- Covers a restaurant robot's chassis and carries the hollow figure above it, about 6 kg.
- Datum: the floor, under the middle of the drive axle.
- Inside: chassis plate 536 wide x 480 long, 100 to 105 up; batteries 197 high, reaching 219 back.
- Through the top: a mast and the electrics rise from the chassis, and the batteries, 181 wide, are lifted out one by one, from 65 to 142 behind the axle.
- Figure: its foot is 458 wide, with a 366 opening to be centred 225 up. Twelve M6 screws from below at (±53, ±196), (±151, ±151) and (±196, ±53).
- Front: four sonar heads for 22 mm holes, 127 apart, 132 up. Rear: a 16 mm charging socket, 150 to the robot's right, 128 up.
- Four upright brackets hold its side walls, 170 ahead of and behind the axle.
- A push at the head puts 47 N m on the figure's joint.
- Spills and kicks. Outside within 620 x 560. 200 a year.

A shallow box, half a metre across and open below, suits thermoforming at 200 a year: one plug, then a router for the rim and openings. ABS takes kicks and paint. The wall is 3.5 mm.

The rim is 556 x 500 mm and 25 mm off the floor. The walls lean in by 3° so the sheet comes off its plug, and still clear the chassis plate by about 2.3 mm. Above 148 mm they curve into a dome with a flat top at 225 mm, where the figure stands.

A collar, 12 mm high, rises round the 344 mm opening. Its foot is 362 mm across, so it centres the figure's 366 mm opening, and it keeps spills from the electrics.

The push at the head pulls the hardest-loaded screw with about 2 × 47 / (12 × 0.2) = 39 N. Tightening loads the plastic more, so each hole has a seat, cut from below to leave 3 mm, for a steel sleeve that takes the preload.

The part in build123d (millimetres):

```python
"""Base cover."""

import math
from build123d import *

SIDES = (1, -1)  # left, right
WALL = 3  # depth of the cutters for the sleeves' seats; the cover's own wall is BASE_WALL
EDGE_R = 6  # outside radius of the collar's top edge
LIMITERS, SEAT_PLAY = {5: (8, 12, 1, 2.2), 6: (9, 14, 1.5, 3)}, 0.5
CLEARANCE = 25  # floor to the rim of the base
BASE_W, BASE_L, BASE_R, BASE_WALL, BASE_DRAFT = 556, 500, 22, 3.5, 3
BASE_SHOULDER, BASE_TOP = 148, 225  # where the dome begins, and its flat top
DOME_W, DOME_L, DOME_R = 500, 454, 200  # that flat top, before the draft comes off
SONAR_PITCH = 127
SONAR_Z = 132
SONAR_HOLE = 22
SOCKET_X, SOCKET_Z, SOCKET_HOLE = -150, 128, 16.2  # GX16 charging socket in the rear wall
FOOT_FLANGE = (344, [(53, 196), (151, 151), (196, 53), (196, -53), (151, -151), (53, -196)], 6)
COLLAR_H = 12
COLLAR_W = 9
COLLAR_DRAFT = 10
COLLAR_R = 3
LOW = (Align.CENTER, Align.CENTER, Align.MIN)


def steps(first, last, count):
    return [first + (last - first) * k / count for k in range(count + 1)]


def both_sides(spots):
    return [(side * x, *rest) for side in SIDES for x, *rest in spots]


def flange_screws(flange):
    return both_sides(flange[1])


def lower_opening(flange, z, collar=True):
    """The opening of a flange that faces up, as (plane, diameter)."""
    return Plane.XY.offset(z + COLLAR_H * collar), flange[0]


def limiter_seats(flange, z):
    """The floors of the seats under a flange whose top is at z."""
    return [Plane((x, y, z - LIMITERS[flange[2]][3]), (1, 0, 0), (0, 0, -1)) for x, y in flange_screws(flange)]


def limiter_holes(flange, z):
    """Cutters for those seats and their holes."""
    sleeve, d, _, _ = LIMITERS[flange[2]]
    return [cutter for floor in limiter_seats(flange, z) for cutter in (*drills([(floor, sleeve)]), Solid.make_cylinder((d + SEAT_PLAY) / 2, WALL, floor))]


def with_collar(shell, flange, z, inside):
    """A shell's body with the collar on its flat top at z, so far inside its outer face."""
    root = flange[0] / 2 + COLLAR_W - inside * math.tan(math.radians(90 - COLLAR_DRAFT) / 2)
    with BuildPart() as body:
        add(shell)
        with Locations((0, 0, z - inside)):
            Cone(root, root - COLLAR_H * math.tan(math.radians(COLLAR_DRAFT)), COLLAR_H, align=LOW)
        fillet(body.edges().filter_by(GeomType.CIRCLE).sort_by(Axis.Z)[-2], COLLAR_R + inside)
        fillet(body.edges().filter_by(GeomType.CIRCLE).sort_by(Axis.Z)[-1], EDGE_R - inside)
    return body.part


def drill_reach(d):
    """How far a hole's cutter begins above its plane, and how far it goes: a large one meets more of a curved wall."""
    return (8, 20) if d < 50 else (12, 30)


def drills(holes):
    """Cutters for holes of (plane, diameter) through a shell."""
    return [Solid.make_cylinder(d / 2, depth, plane.offset(above - depth)) for plane, d in holes for above, depth in [drill_reach(d)]]


def base_point(angle, corner, t, drop=0):
    """Outside of the base, at that angle from its shoulder (0) to its top (90), or drop below the shoulder; t: round a corner."""
    k, rise = 1 - math.cos(math.radians(angle)), (BASE_TOP - BASE_SHOULDER) * math.sin(math.radians(angle)) - drop
    draft = math.tan(math.radians(BASE_DRAFT)) * (BASE_SHOULDER - CLEARANCE + rise)
    w, l = ((full + (top - full) * k) / 2 - draft for full, top in ((BASE_W, DOME_W), (BASE_L, DOME_L)))
    r = BASE_R + (DOME_R - BASE_R) * k
    return Vector(corner[0] * (w - r + r * math.cos(t)), corner[1] * (l - r + r * math.sin(t)), BASE_SHOULDER + rise)


def base_ring(angle, lift, drop=0):
    """A section of the base, lifted along the normals."""
    h, arcs = 1e-4, []
    for corner in ((1, 1), (-1, 1), (-1, -1), (1, -1)):
        hand, spots = corner[0] * corner[1], []
        for t in steps(0, math.pi / 2, 8)[::hand]:
            out = (base_point(angle, corner, t + h) - base_point(angle, corner, t - h)).cross(
                base_point(angle + h, corner, t) - base_point(angle - h, corner, t)).normalized() * hand
            spots.append(base_point(angle, corner, t, drop) + Vector(out.X, out.Y, out.Z if angle else 0) * lift)
        arcs.append(Edge.make_spline(spots, [Vector(0, hand * corner[1]), Vector(-hand * corner[0], 0)][::hand]))
    return Wire([e for arc, ahead in zip(arcs, arcs[1:] + arcs[:1]) for e in (arc, Edge.make_line(arc @ 1, ahead @ 0))])


def base_body(lift, bottom):
    """The base as a solid, down to z = bottom: drafted walls under a dome, and the collar."""
    with BuildPart() as body:
        add(Solid.make_loft([base_ring(0, lift, BASE_SHOULDER - bottom), base_ring(0, lift)], ruled=True))
        add(Solid.make_loft([base_ring(angle, lift) for angle in steps(0, 90, 12)]))
    return with_collar(body.part, FOOT_FLANGE, BASE_TOP, -lift)


def base_wall(x, z, face):
    """The plane of the front (-1) or rear (1) wall's outside, with its origin at x and z."""
    lean = math.radians(BASE_DRAFT)
    return Plane((x, face * (BASE_L / 2 - (z - CLEARANCE) * math.tan(lean)), z), (-face, 0, 0), (0, face * math.cos(lean), math.sin(lean)))


SONARS = [base_wall((k - 1.5) * SONAR_PITCH, SONAR_Z, -1) for k in range(4)]
SOCKET = base_wall(SOCKET_X, SOCKET_Z, 1)
BASE_HOLES = [lower_opening(FOOT_FLANGE, BASE_TOP), *[(plane, SONAR_HOLE) for plane in SONARS], (SOCKET, SOCKET_HOLE)]

with BuildPart() as cover:
    add(base_body(0, CLEARANCE))
    add(base_body(-BASE_WALL, CLEARANCE - 5), mode=Mode.SUBTRACT)
    add(drills(BASE_HOLES), mode=Mode.SUBTRACT)
    add(limiter_holes(FOOT_FLANGE, BASE_TOP), mode=Mode.SUBTRACT)

result = cover.part
```
